- Main deck of a small quadcopter; it carries everything else. 1,000 a year.
- Datum: the centre between the four motors; x left, y aft.
- Motors at x ±62.7, y ±45.55, each with M2 threads on a 9 mm circle, or 12 mm on replacements. A 4 mm clip and the shaft's end reach 1.8 mm below the motor's seat.
- A foot under each motor has two 2.6 mm pegs, 5.7 mm either side of the axis, square to the line from motor to centre. It expects a deck 3 mm thick.
- Six roof columns, 3.5 mm across with M2 threads, at (±13.5, −52), (±10, −24.5) and (±7.3, 40).
- Controller on four upright M2 posts, 18.74 mm from the centre on both axes.
- Spare mount for a smaller board, 20 × 20 mm: four M2 screws at (±10, ±10).
- Two side plates with tabs 12 × 2 mm at (±10.6, −42.6).
- Each motor lifts 3.5 N. Crashes knock the motors sideways.
- Outdoor use; every gram counts.

Lift of 3.5 N at the end of a long arm and as little mass as possible call for a stiff plate, so I mill it from 3 mm 7075-T6. Each motor pad is held by a 6 mm arm and a 4 mm strut, which make a triangle against sideways knocks. About 57 mm from the motor the arm's solid root sees 200 N·mm on 9 mm³, or 22 MPa. That is low enough for 2 mm deep flutes and pockets in the underside; the roots stay full.

The motor slots run from 4.5 to 6 mm radius and so take both screw circles. A 4.6 mm hole clears the clip. The column holes are 2.2 mm clear, but the four post holes are tapped, so that the posts stand fast before the board goes on. The tab slots have 0.2 mm of play and round reliefs in their corners, because a milling cutter leaves no square ones. Where arms, struts and body meet, the inside corners have a 1.2 mm radius.

The model, in build123d:

```python
"""Chassis."""

import math
from build123d import *

DIAGONAL = 155
ARM_ANGLE = 36
CHASSIS_T = 3
FRONT_COLUMN, MID_COLUMN, REAR_COLUMN = (13.5, -52), (10, -24.5), (7.3, 40)
COLUMNS = [(side * x, y) for x, y in (FRONT_COLUMN, MID_COLUMN, REAR_COLUMN) for side in (1, -1)]
ROTORS = [("front left", -ARM_ANGLE, 137, 1), ("front right", 180 + ARM_ANGLE, 157, -1),
          ("rear right", 180 - ARM_ANGLE, 207, 1), ("rear left", ARM_ANGLE, 217, -1)]
M2 = 2
M2_CLEAR = 2.2
ARM_W, STRUT_W, INSIDE_R = 6, 4, 1.2
FRONT_STRUT_Y, REAR_STRUT_Y = -31.5, 29.5  # where the struts' centre lines cross the keel line
NOSE = [(6.5, -52, 1.5), (9.5, -55.7, 1.2), (15.3, -55.7, 1.2), (16.6, -54, 1.2), (16.6, -50, 1.5), (13.5, -46.5, 2)]
CHASSIS_BODY = NOSE + [(13.5, -13, 0), (19, -13, 0), (19, -4.5, 1.5), (21.4, -2, 2), (21.4, 2, 2), (19, 4.5, 1.5),
                       (19, 13, 0), (10.7, 13, 0), (10.7, 41.5, 1.2), (9, 43.2, 1.2)]
MOTOR_PAD = [(-12.5, 2, 0), (-3.5, 9.2, 7), (2.6, 8, 5), (5.9, 9.5, 1.2), (10, 4.7, 1.2), (7.2, 0, 4)]  # along and across the arm
MOTOR_PATTERNS = (9, 12)  # M2 motor mounts, circles of 9 and 12
CLIP_RELIEF = 4.6
BOARD_PATTERN, STACK_PATTERN = 26.5, 20  # M2 board mounts, 26.5 x 26.5 and 20 x 20
POST_R = BOARD_PATTERN / math.sqrt(2)
POSTS = [(POST_R, 0), (0, POST_R), (-POST_R, 0), (0, -POST_R)]  # tapped, so the controller's posts stand fast
STACK_HOLES = [(sx * STACK_PATTERN / 2, sy * STACK_PATTERN / 2) for sx in (1, -1) for sy in (1, -1)]
CHASSIS_WINDOWS = [(0, 0, 30, 14, 4), (4.7, -22.5, 4, 9, 1.5), (-4.7, -22.5, 4, 9, 1.5),  # x, y, width, length, radius
                   (0, -41, 15, 15, 3)]
POCKET_DEEP, POCKET_R = 2, 1.5
CHASSIS_POCKETS = [(5.8, 21.5, 6.6, 14), (-5.8, 21.5, 6.6, 14), (0, -12.5, 14, 5), (0, 39, 9, 5)]  # x, y, width, length
ARM_FLUTE, STRUT_FLUTE = (11, 32, 3.2), (13, 29, 2.2)  # from and to, measured from the motor's axis, and width
SIDE_T, SIDE_X = 2, 10.6
TAB_Y, TAB_L, TAB_PLAY, TAB_RELIEF = -42.6, 12, 0.2, 1.1
PEG_R = 5.7
PEG_D = 2.6


def outline(corners):
    """A face through corners (x, y, radius)."""
    with BuildSketch() as sketch:
        Polygon(*[corner[:2] for corner in corners], align=None)
        for x, y, radius in corners:
            if radius:
                fillet(sketch.vertices().sort_by_distance((x, y, 0))[0], radius)
    face = sketch.face()
    return face if face.normal_at().Z > 0 else -face


def mirrored(half):
    return [(-x, y, radius) for x, y, radius in reversed(half)]


def across_arm(half):
    """A face from its half, which ends on the arm's centre line."""
    return outline(half + [(x, -y, radius) for x, y, radius in reversed(half[:-1])])


def sharp_corners(face):
    """The vertices at which the outlines of a face kink."""
    found = []
    for vertex in face.vertices():
        ways = [edge.tangent_at(end) for edge in face.edges() for end in (0, 1) if (edge @ end - Vector(vertex)).length < 1e-5]
        if abs(ways[0].dot(ways[1])) < 0.999:
            found.append(vertex)
    return found


def tab_slots():
    """The side plates' slots, with a relief in each corner."""
    with BuildSketch() as sketch:
        with Locations((SIDE_X, TAB_Y), (-SIDE_X, TAB_Y)):
            Rectangle(SIDE_T + TAB_PLAY, TAB_L + TAB_PLAY)
            with GridLocations(0, TAB_L + TAB_PLAY - TAB_RELIEF, 1, 2):
                SlotCenterToCenter(SIDE_T + TAB_PLAY, TAB_RELIEF)
    return sketch.sketch


def arm_place(angle, z=0):
    """At a motor's axis, with x pointing out along its arm."""
    return Rot(0, 0, angle) * Pos(DIAGONAL / 2, 0, z)


def strut_root(arm):
    return Vector(0, REAR_STRUT_Y if arm.position.Y > 0 else FRONT_STRUT_Y)


def chassis_pockets():
    with BuildSketch() as sketch:
        for x, y, width, length in CHASSIS_POCKETS:
            with Locations((x, y)):
                RectangleRounded(width, length, POCKET_R)
        for arm in (arm_place(angle) for _, angle, _, _ in ROTORS):
            for root, (start, end, width) in ((Vector(), ARM_FLUTE), (strut_root(arm), STRUT_FLUTE)):
                way = (root - arm.position).normalized()
                with Locations(arm.position + way * (start + end) / 2):
                    SlotOverall(end - start, width, rotation=math.degrees(math.atan2(way.Y, way.X)))
    return sketch.sketch


pad, body = across_arm(MOTOR_PAD), outline(CHASSIS_BODY + mirrored(CHASSIS_BODY))
arms = [arm_place(angle) for _, angle, _, _ in ROTORS]
tabs, pockets = tab_slots(), chassis_pockets()
with BuildPart() as chassis:
    with BuildSketch() as plan:
        add(body)
        with Locations(arms):
            add(pad)
            Rectangle(DIAGONAL / 2, ARM_W, align=(Align.MAX, Align.CENTER))
        for arm in arms:
            add(SlotCenterPoint((strut_root(arm) + arm.position) / 2, arm.position, STRUT_W, mode=Mode.PRIVATE))
        fillet(sharp_corners(plan.face()), INSIDE_R)
        for x, y, width, length, radius in CHASSIS_WINDOWS:
            with Locations((x, y)):
                RectangleRounded(width, length, radius, mode=Mode.SUBTRACT)
        with Locations(arms):
            Circle(CLIP_RELIEF / 2, mode=Mode.SUBTRACT)
            with PolarLocations(sum(MOTOR_PATTERNS) / 4, 4, 45):
                SlotCenterToCenter((MOTOR_PATTERNS[1] - MOTOR_PATTERNS[0]) / 2, M2_CLEAR, mode=Mode.SUBTRACT)
        add(tabs, mode=Mode.SUBTRACT)
    extrude(amount=CHASSIS_T)
    extrude(pockets, POCKET_DEEP, mode=Mode.SUBTRACT)
    with Locations(COLUMNS + STACK_HOLES):
        Hole(M2_CLEAR / 2)
    with Locations(POSTS):
        Hole(M2 / 2)
    with Locations(arms):
        with GridLocations(0, 2 * PEG_R, 1, 2):
            Hole(PEG_D / 2)

result = chassis.part
```
